- Joins two shafts in line inside a robot's forearm. They meet out of sight, when the wrist is bolted on.
- Datum: the end of the driving shaft, forward positive.
- Driving shaft: hexagon, 13.97 across flats, over its last 19 mm.
- Driven shaft: hexagon, 14.02 across flats, from +2 to +21 mm.
- The ends of both shafts are chamfered, 1.4 mm at 45 degrees, down to Ø13.2.
- Both turn inside another coupling, whose hexagon hole is 30 across flats. Free length: from -21 to +23 mm.
- Torque up to 29 N m both ways, at about 3,700 rpm.
- It must stay on the driven shaft while the wrist is off.
- Yearly need: 300.

The joint closes blind, so it has to slide together with no screw or pin. A sleeve with a hexagon hole does that. It is turned from 42CrMo4, and the hexagon is broached right through.

The hole is 14 across flats. That is 0.02 tighter than the driven shaft, on which it is pressed and stays, and 0.03 wider than the driving one, which slides in.

It runs from -18 to +21 mm. This covers the driven hexagon and 18 mm of the driving one, and leaves 2 to 3 mm free at each end. At 29 N m the flats press with about 50 MPa at their edges, which is light for this steel.

The outside is Ø23. Over the corners of the hexagon 3.4 mm of wall remain, and 3.5 mm of air to the coupling around it. The shaft's own chamfered end, Ø13.2, leads it in. The sleeve's 0.6 mm chamfers help only at the middle of the flats: they open to Ø15.2, and the corners of the hexagon lie at Ø16.2.

The part in build123d (millimetres):

```python
"""J6 coupling. Forward is +z, and the end of the driving shaft, the brief's datum, lies at z = 811."""

import math
from types import SimpleNamespace as Sizes
from build123d import *

LEAD = 0.6  # chamfer of the sleeve's ends, inside and outside
CUT = Mode.SUBTRACT


def up(z, x=0, y=0):
    return Plane((x, y, z), (1, 0, 0), (0, 0, 1))


def polar(r, angle):
    return r * math.cos(math.radians(angle)), r * math.sin(math.radians(angle))


def ring(pcd, count, start=0):
    return [polar(pcd / 2, start + 360 * k / count) for k in range(count)]


def outline(points):
    """A face through corners (x, y), (x, y, radius) or (x, y, -chamfer)."""
    runs = []
    for before, p, after in zip([points[-1], *points], points, [*points[1:], points[0]]):
        c = Vector(p[:2])
        if len(p) < 3 or not p[2]:
            runs.append([c])
            continue
        a, b = (Vector(before[:2]) - c).normalized(), (Vector(after[:2]) - c).normalized()
        half = math.acos(a.dot(b)) / 2
        if p[2] < 0:
            runs += [[c - a * p[2]], [c - b * p[2]]]
            continue
        runs.append([c + a * (p[2] / math.tan(half)), c + (a + b).normalized() * (p[2] / math.sin(half) - p[2]), c + b * (p[2] / math.tan(half))])
    edges = []
    for run, following in zip(runs, [*runs[1:], runs[0]]):
        if len(run) == 3:
            edges.append(Edge.make_three_point_arc(*run))
        if (run[-1] - following[0]).length > 1e-6:
            edges.append(Edge.make_line(run[-1], following[0]))
    return Face(Wire(edges))


def hexagon(across):
    return outline(ring(across / math.cos(math.pi / 6), 6))


def sketch(shape):
    return outline(shape) if isinstance(shape, list) else shape


def pad(shape, on, height, mode=Mode.ADD):
    extrude(on * sketch(shape), height, dir=on.z_dir, mode=mode)


def lathe(profile, on=Plane.XY):
    """The solid that a profile of (radius, height) sweeps about the plane's normal."""
    return Solid.revolve(Plane.XZ * sketch(profile), 360, Axis.Z).moved(on.location)


def spin(profile, on=Plane.XY, mode=Mode.ADD):
    add(lathe(profile, on), mode=mode)


def tube(d, bore, z0, z1, edge=LEAD):
    return [(bore / 2, z0, -edge), (d / 2, z0, -edge), (d / 2, z1, -edge), (bore / 2, z1, -edge)]


LINE = Sizes(j4=(-72, 760), j5=(-103, 790), j6=(-125.5, 811), hex5=(30, 25), hex6=(14, 19), stub5=834, stub6=813, j4_d=57.7, j4_seal=625, j4_input=730, j5_bore=22, reamed=(23, 197), end_float=1.5,
             wheels=((-66, -38), (-98, -75), (-122, -106)), j5_bearings=(-62, 753), j6_bearings={-95: "6803", 189: "6703", 678: "6803"})
HEX5, HEX6 = LINE.j5[1] - LINE.hex5[1], LINE.j6[1] - LINE.hex6[1]
COUPLINGS = {"J5 coupling": (44, LINE.hex5[0], HEX5 + 1, LINE.stub5 + LINE.hex5[1]),
             "J6 coupling": (23, LINE.hex6[0], HEX6 + 1, LINE.stub6 + LINE.hex6[1])}  # outside, across flats, from, to


def coupling_profile(name):
    d, across, z0, z1 = COUPLINGS[name]
    return tube(d, across, z0, z1)


name = "J6 coupling"

_, across, z0, z1 = COUPLINGS[name]
with BuildPart() as piece:
    spin(coupling_profile(name))
    pad(hexagon(across), up(z0), z1 - z0, CUT)

result = piece.part
```
